In a robot's pedestal this part joins a servo motor to a strain wave reducer and holds them on one axis, with the motor's face as datum, z = 0. At z = 0 it rests on a ledge with a Ø90 opening, inside a Ø116 bore, over twelve M4 threads on Ø102 (first at 0°) and a Ø3 dowel at 15° on the same circle, 4 mm proud; the motor below has a Ø50 pilot, 3 mm high, and four M4 screws on Ø70 at 45° that enter by 5 mm, while the Ø110 reducer sits at z = 10, seals on that face with an O-ring of 90 mm bore, and is held by long M4 screws that pass through this part into the ledge. The joint passes 98 N m of torque and 130 N m of tilt, grease must not leak past the motor, and 500 a year are needed.

Running true matters more than strength here. The tilt puts 4 × 130 / (12 × 0.102) = 425 N in the worst screw, which is little for an M4. So I turn the part from 6061 bar and bore the reducer's Ø110 seat and the motor's Ø50 pilot in one chucking.

The plate is 10 mm thick, as the two faces demand. A rim 6 mm higher surrounds the reducer and centres it. The outside is Ø115.9, which drops into the Ø116 bore by hand; the reducer is aligned to the motor, not to the casting.

Twelve 4.5 mm holes pass the long screws, and a 3.2 mm hole clears the dowel. The motor's four threads are blind, 6.2 mm deep, because grease stands above them. With the drill's point, about 1 mm of metal remains. A groove in the lower face, 1.15 mm deep, takes a 55 × 1.5 O-ring that seals against the motor inside its screws.

The model, in CadQuery:

```python
"""Shoulder motor flange. It centres the reducer on the motor. The motor's holes are blind, as the grease stands over them."""

import math
import cadquery as cq

PITCH = {3: 0.5, 4: 0.7, 5: 0.8, 6: 1, 8: 1.25, 10: 1.5, 16: 2}  # ISO metric coarse
CLEARANCE = {3: 3.4, 4: 4.5, 5: 5.5, 10: 11}  # ISO 273 medium
DRILL_POINT = 140
LEAD_IN = 0.5
DOWEL_SLIP = 3.2
DRIVE_BORE = 116  # takes the shoulder drive
SHOULDER_GEAR = dict(outer=110, screw=4, ring_circle=102)
RING_SCREWS = 12
SEAL_CORD, SEAL_GROOVE = 1.5, (2, 1.15)
RING_DOWEL_ANGLE = 15
LARGE_SERVO = dict(pilot=50, circle=70, screws=4)
SHOULDER_FLANGE_HEIGHT, SHOULDER_FLANGE_RIM, SHOULDER_FLANGE_PLAY, SHOULDER_MOTOR_THREAD = 10, 6, 0.1, 6.2
MOTOR_SEAL = 55


def drill_tip(diameter):
    return diameter / 2 / math.tan(math.radians(DRILL_POINT / 2))


def tap_drill_depth(size, depth):
    return depth + 3 * PITCH[size]


def tapped(size, depth):
    """The cutter for a blind tapped hole that goes up from z = 0."""
    core, bottom = size - PITCH[size], tap_drill_depth(size, depth)
    return (
        cq.Workplane("XZ")
        .polyline([
            (0, 0),
            (size / 2, 0),
            (size / 2, depth),
            (core / 2, depth),
            (core / 2, bottom),
            (0, bottom + drill_tip(core)),
        ])
        .close()
        .revolve(360, (0, 0), (0, 1))
    )


gear, top, pilot = SHOULDER_GEAR, SHOULDER_FLANGE_HEIGHT, LARGE_SERVO["pilot"]
rim, brim = DRIVE_BORE - SHOULDER_FLANGE_PLAY, top + SHOULDER_FLANGE_RIM
groove_width, groove_depth = SEAL_GROOVE
motor_hole = tapped(4, SHOULDER_MOTOR_THREAD).val()

# the turned body
flange = (
    cq.Workplane("XY")
    .circle(rim / 2)
    .extrude(brim)
    .faces(">Z")
    .workplane()
    .circle(gear["outer"] / 2)
    .cutBlind(-SHOULDER_FLANGE_RIM)
    .edges(">Z or <Z")
    .chamfer(LEAD_IN)
    .faces(">Z")
    .workplane()
    .hole(pilot)
    .edges("%CIRCLE")
    .edges(cq.selectors.RadiusNthSelector(0))
    .chamfer(LEAD_IN)
)

# the seal groove and the holes, from the motor's side
flange = (
    flange.copyWorkplane(cq.Workplane("XY"))
    .circle((MOTOR_SEAL + SEAL_CORD + groove_width) / 2)
    .circle((MOTOR_SEAL + SEAL_CORD - groove_width) / 2)
    .cutBlind(groove_depth)
    .polarArray(gear["ring_circle"] / 2, 0, 360, RING_SCREWS)
    .circle(CLEARANCE[gear["screw"]] / 2)
    .cutBlind(brim)
    .polarArray(gear["ring_circle"] / 2, RING_DOWEL_ANGLE, 360, 1)
    .circle(DOWEL_SLIP / 2)
    .cutBlind(brim)
    .polarArray(LARGE_SERVO["circle"] / 2, 45, 360, LARGE_SERVO["screws"])
    .eachpoint(lambda loc: motor_hole.moved(loc), combine="cut")
)

result = flange
```
